A robot's cable bundle is held near its main joints, each time by a split rubber block. We want the part that closes the block and fixes it to the arm, after the cables have been laid.

The block is 64 mm wide, 60 mm high and 46 mm long between two rims. The rims are 3 mm thick and stand 3 mm proud of its sides and top. It sits on a flat pad. The pad has two M8 threads, 96 mm apart, one on each side of the block and in line with its middle. Take the block's centre on the pad as datum.

The load is only the bundle's weight and its drag as the joints move, but that repeats all day. Overspray will settle on it, and fitters will take it off with a hand key. There are five on each robot, so 5,000 a year.

A strap over the block does the job, and a folded strip makes it in one piece. I take 3 mm S235, laser-cut with its holes, folded four times and painted.

Inside it is 64 mm wide, like the block, but only 58 mm high. At the block's own 60 mm it wouldn't squeeze the rubber at all, and a fold that comes out 0.5 mm high would leave the block loose, so that the bundle could creep through it. At 58 mm the screws press the block by 2 mm, and still by 1.5 mm with such a fold. The strip is 46 mm wide and lies between the rims, which stop it from sliding along the bundle. Its 3 mm thickness ends level with them at the sides, and 2 mm below them on top.

Each foot is 24 mm long beyond the upright, which makes the saddle 118 mm across. The 9 mm holes stand at ±48 mm. An M8 cap head, 13 mm across, then begins 3.5 mm outside the bend and sits flat. Inside radii equal the thickness, a plain fold for this sheet.

CAD program (FreeCAD, mm):

```python
"""Cable saddle."""

import FreeCAD as App
import Part
from FreeCAD import Vector

CLEARANCE = {3: 3.4, 4: 4.5, 5: 5.5, 6: 6.6, 8: 9, 10: 11, 12: 13.5, 16: 17.5, 20: 22}
SADDLE_W, SADDLE_H, SADDLE_L, SADDLE_T, SADDLE_FOOT = 64, 60, 46, 3, 24
SADDLE_SQUEEZE = 2  # the inside is this much lower than the rubber block, so that the screws press it
SADDLE_SCREWS = [(-48, 0), (48, 0)]


def bend_edges(shape, corners):
    """The edges along y that run through the (x, z) corners, on both sides of the saddle."""
    return [
        e for e in shape.Edges
        if abs(e.BoundBox.YLength - SADDLE_L) < 1e-3
        and any(abs(abs(e.CenterOfMass.x) - x) < 1e-3 and abs(e.CenterOfMass.z - z) < 1e-3 for x, z in corners)
    ]


def make_cable_saddle():
    half, out, high = SADDLE_W / 2, SADDLE_W / 2 + SADDLE_T + SADDLE_FOOT, SADDLE_H - SADDLE_SQUEEZE
    under = [(-out, 0), (-half, 0), (-half, high), (half, high), (half, 0), (out, 0)]
    over = [
        (-out, SADDLE_T),
        (-half - SADDLE_T, SADDLE_T),
        (-half - SADDLE_T, high + SADDLE_T),
        (half + SADDLE_T, high + SADDLE_T),
        (half + SADDLE_T, SADDLE_T),
        (out, SADDLE_T),
    ]
    points = [Vector(x, -SADDLE_L / 2, z) for x, z in under + over[::-1]]
    profile = Part.Face(Part.makePolygon(points + points[:1]))
    saddle = profile.extrude(Vector(0, SADDLE_L, 0))

    # bends: the inner radius is the thickness of the sheet
    inner = [(half + SADDLE_T, SADDLE_T), (half, high)]
    outer = [(half, 0), (half + SADDLE_T, high + SADDLE_T)]
    saddle = saddle.makeFillet(SADDLE_T, bend_edges(saddle, inner))
    saddle = saddle.makeFillet(2 * SADDLE_T, bend_edges(saddle, outer))

    # M8 clearance holes
    holes = [Part.makeCylinder(CLEARANCE[8] / 2, SADDLE_T + 2, Vector(x, y, -1)) for x, y in SADDLE_SCREWS]
    return saddle.cut(holes)


result = make_cable_saddle()
Part.show(result)
```
